Between the mixer's belt and its gear runs a shaft along the whole trough. Measured from mid-length, front negative, it turns in two bearings of 20 mm bore centred at -362 and +362, whose rings end at 375. The pinion's hub occupies -442 to -390 and the large pulley's +394 to +428; both have 20 mm bores with 6 mm keyways. The shaft carries 21 N m at 306 rpm, and the teeth push sideways with 743 N at -425. Cover plates stand at -451 and +442. It must slide in endways through both bearings. 300 a year are needed.

The worst load is the pinion's push outside the front bearing: 743 N x 63 mm = 46.8 N m, which bends a 20 mm bar to 60 MPa, with 13 MPa of shear from the torque. C45 takes that without hardening, so there's no need for a thicker middle or a step at the bearings.

I use bright bar h9 at its drawn size, cut to 877 mm from -442 to +435. The front end is flush with the pinion's hub, and the rear stands 7 mm out of the pulley and 7 mm short of the cover. Chamfers of 2 mm lead it through the bearings, whose set screws hold it endways.

Two round-ended keyways, 32 mm long and 3.5 deep, sit under the two hubs, the rear one running 2 mm past its hub's outer end, and stop short of the bearing rings. Both face the same way, so they are milled without turning the bar over. The finish is oil.

CAD program (FreeCAD, mm):

```python
"""Countershaft."""

import FreeCAD as App
import Part
from FreeCAD import Vector

COUNTER = dict(bore=20, height=33.3, length=127, width=38, base=14, bolts=95, bolt=10, slot=(19, 13), body=63, body_w=20, ring=30, ring_w=31, collar=18.3)
LEAD_IN = 2
PINION_Y = -442
COUNTER_Y = (PINION_Y, 435)
KEY = {30: (8, 7, 40, 4, 3.3), 20: (6, 6, 32, 3.5, 2.8), 19: (6, 6, 32, 3.5, 2.8)}  # DIN 6885 A: width, height, length, depth in shaft and in hub
COUNTER_KEYS_Y = (-408, 414)
X = Vector(1, 0, 0)
Z = Vector(0, 0, 1)


def key_seat(shaft, d, z):
    """Cuts a keyway into the shaft that is being built."""
    width, _, length, depth, _ = KEY[d]
    middle = Vector(d / 2 - depth, 0, z)
    side = Vector(0, width / 2, 0)
    tip = Z * (length / 2)
    end = Z * ((length - width) / 2)
    outline = [
        Part.LineSegment(middle - end + side, middle + end + side),
        Part.Arc(middle + end + side, middle + tip, middle + end - side),
        Part.LineSegment(middle + end - side, middle - end - side),
        Part.Arc(middle - end - side, middle - tip, middle - end + side),
    ]
    slot = Part.Face(Part.Wire([g.toShape() for g in outline])).extrude(X * d)
    return shaft.cut(slot)


def bright_bar(d, ends):
    bar = Part.makeCylinder(d / 2, ends[1] - ends[0], Vector(0, 0, ends[0]))
    rims = [e for e in bar.Edges if isinstance(e.Curve, Part.Circle)]
    return bar.makeChamfer(LEAD_IN, rims)


shaft = bright_bar(COUNTER["bore"], COUNTER_Y)
for y in COUNTER_KEYS_Y:
    shaft = key_seat(shaft, COUNTER["bore"], y)

result = shaft
Part.show(result)
```
